The rear half of an outdoor transformer station's roof must shed rain and let out warm air. Distances count from the station's middle, heights from the pad.

- Five rafters and a rear kerb carry it. Their tops fall at 3° from the ridge to 2,283 mm at the kerb, 980 mm back. The front half meets it at the ridge.
- End plates close the roof 1,760 mm either side. They reach 1,058 mm back and down to 2,235 mm.
- Two fans blow 2,800 m³/h into the roof. Air leaves through kerb slots between 2,241 and 2,278 mm, then under the eaves. The 3,400 mm long wall ends 1,000 mm back, at 2,220 mm.
- Two 30 mm square lifting sockets come through 500 mm back, 865 mm left and 715 mm right, seen from the front.
- Plumb slings hang 1,795 mm either side; transport allows 1,200 mm back.
- IP33 is wanted. 300 a year.

Rain must run off while fan air gets out beneath. One sheet of 2 mm DC01, 3,520 mm long, does both with two folds. It is laser-cut, folded, welded to the rafters and painted.

From the ridge the sheet falls at 3° to the eaves, 1,060 mm back. There it turns down for 46 mm. This edge hides the kerb's slots completely, so level rain can't drive straight into them.

Then it turns in again for 60 mm, back to the line of the wall. This underside has 96 slots of 90 × 10 mm, which open 0.086 m². The 15 mm gap above the wall gives only 3.4 × 0.015 = 0.051 m², so the slots more than double the outlet. Being 10 mm wide, they would miss IP33 on their own, which allows less than 2.5 mm. The 15 mm gap would miss it too. So a strip of stainless mesh with 2 mm openings and 0.5 mm wire is spot-welded on top of the underside, before the sheet goes onto the rafters. It covers the slots and runs on for 20 mm to the kerb, where its edge turns down for 10 mm against the kerb's face, so it screens the gap as well. The model shows it as a plain strip. Paint 0.08 mm thick narrows its openings to 1.84 mm, so it is (1.84 / 2.5)² = 54% open. That leaves 0.047 m² at the slots and 3.4 × 0.020 × 0.54 = 0.037 m² at the gap, and the slots still more than double the outlet.

The front sheet and the end plates leave the same 15 mm gap above their walls. Their designers are asked to screen it with the same mesh.

Two 30.2 mm square holes fit closely round the lifting sockets, to be welded tight. The ends stop 35 mm short of the slings.

CAD program (FreeCAD, mm):

```python
"""Rear roof sheet.

x = 0 and y = 0 are the station's middle; z = 0 is 2,221.5 mm above the pad.
The back is toward -y, and the left, seen from the front, toward +x.
"""

import math
import FreeCAD as App
import Part
from FreeCAD import Vector


def row(count, pitch, middle=0):
    return [middle + (k - (count - 1) / 2) * pitch for k in range(count)]


BEND_R = 4
WIDTH, TOP = 3400, 2220
DEPTH = 2000
SHEET = 2  # walls, doors and roof
POST_X = (-850, 730)
EAVES, FASCIA = 60, (2235, 2281)
SLOPE = 3
KERB_Y = DEPTH / 2 - 20
KERB_SLOTS = row(32, 100)
CEILING_T = 1.5
AIR_SLOT = (90, 10)
MESH_T, MESH_LAP, MESH_EDGE = 1, 50, 10  # two wires thick; width on the underside; edge turned down at the kerb
ATTIC = TOP + CEILING_T
SOCKET = 30
SOCKET_Y = 500
SOCKET_X = [x - SOCKET / 2 for x in POST_X]


def roof_line(y, under=SHEET):
    """The height of the roof at y, so far under its outer face."""
    slope = math.radians(SLOPE)
    return FASCIA[1] - ATTIC + (DEPTH / 2 + EAVES - abs(y)) * math.tan(slope) - under / math.cos(slope)


length = WIDTH + 2 * EAVES
edge, soffit = -DEPTH / 2 - EAVES, FASCIA[0] - ATTIC
ridge = -SHEET * math.sin(math.radians(SLOPE))

# Section with sharp corners, outer face first
section = [
    (-DEPTH / 2, soffit),
    (edge, soffit),
    (edge, roof_line(edge, 0)),
    (ridge, roof_line(ridge, 0)),
    (0, roof_line(0)),
    (edge + SHEET, roof_line(edge + SHEET)),
    (edge + SHEET, soffit + SHEET),
    (-DEPTH / 2, soffit + SHEET),
]
points = [Vector(-length / 2, y, z) for y, z in section]
sheet = Part.Face(Part.makePolygon(points + points[:1])).extrude(Vector(length, 0, 0))

# Bends: the outer corners, then the inner ones
for y, r in ((edge, BEND_R + SHEET), (edge + SHEET, BEND_R)):
    corners = [e for e in sheet.Edges
               if abs(e.CenterOfMass.x) < 1e-3 and abs(e.CenterOfMass.y - y) < 1e-3]
    sheet = sheet.makeFillet(r, corners)

# Sockets, square to the slope
size = SOCKET + 0.2
seat = App.Placement(Vector(0, -SOCKET_Y, roof_line(SOCKET_Y, SHEET / 2)),
                     App.Rotation(Vector(1, 0, 0), SLOPE))
openings = [
    Part.makeBox(size, size, 20, Vector(-x - size / 2, -size / 2, -10)).transformed(seat.toMatrix())
    for x in SOCKET_X
]

# Air slots in the soffit
for x in KERB_SLOTS:
    for y in row(3, 13, -DEPTH / 2 - 25):
        corner = Vector(x - AIR_SLOT[0] / 2, y - AIR_SLOT[1] / 2, soffit - SHEET / 2)
        openings.append(Part.makeBox(AIR_SLOT[0], AIR_SLOT[1], 2 * SHEET, corner))

# Mesh over the slots and on to the kerb's face, drawn as a plain strip without its 2 mm openings
bed, kerb = soffit + SHEET, -KERB_Y
strip = [Vector(-WIDTH / 2, y, z) for y, z in (
    (-DEPTH / 2 - MESH_LAP, bed),
    (kerb - MESH_T, bed),
    (kerb - MESH_T, bed - MESH_EDGE),
    (kerb, bed - MESH_EDGE),
    (kerb, bed + MESH_T),
    (-DEPTH / 2 - MESH_LAP, bed + MESH_T),
)]
mesh = Part.Face(Part.makePolygon(strip + strip[:1])).extrude(Vector(WIDTH, 0, 0))

result = sheet.cut(openings).fuse(mesh)
Part.show(result)
```
